- A drone's battery slides into a plastic holder until a latch drops in front of it. This part fills the space behind the pack, stops rattle, and nudges the pack out when the latch is lifted.
- Datum: the holder's floor.
- Pack: rear face 10.2 wide and 20.2 high, edges rounded by 1 mm, standing on the floor. The part stays on the pack when it is changed.
- Holder's rear wall: 8.4 high, 2.0 mm behind the latched pack. A notch in its upper edge, 4.2 wide and 2 deep, to one side of the middle, leaves 6.4 there.
- Battery leads leave the pack's rear face from 11 mm up.
- In a crash the pack pushes back with about 4 N.
- Pack lengths vary by a few tenths of a millimetre.
- Dry indoor use; 60,000 a year.

A spring this small and soft is cheapest as foam. Closed-cell sheet with an adhesive back is die cut to shape and stuck on the pack.

- It is 3 mm thick in a 2.0 mm space, so it is squeezed by 1 mm. That takes up the spread in pack length and still leaves a push towards the latch. When the latch is lifted, the pack moves up to 1 mm, enough to carry it out from behind the tooth.
- At 8 mm wide it stays on the flat of the rear face, which is 8.2 mm between the rounded edges.
- It is 6 mm high and stuck on 1 mm above the pack's lower edge. It then ends 7 mm up, well under the leads and below the top of the wall, except at the notch. There a strip 0.6 mm high and some 2 mm wide has no wall behind it, about 3% of the pad, which costs no push worth counting.
- Corners of 1 mm radius are less likely to peel.

In a crash, 4 N on 47 mm² is about 0.09 MPa. The foam may flatten for a moment; the wall then stops the pack.

CAD program (build123d, mm):

```python
"""Battery pad, drawn lying flat: z = 0 is the adhesive face, and y runs along the pad's height.

The origin is the middle of that face, 4 mm above the holder's floor once the pack is in.
"""

from build123d import *

PAD = (8, 6, 3)
PAD_CORNER = 1

with BuildPart() as pad:
    with BuildSketch():
        RectangleRounded(PAD[0], PAD[1], PAD_CORNER)
    extrude(amount=PAD[2])

result = pad.part
```
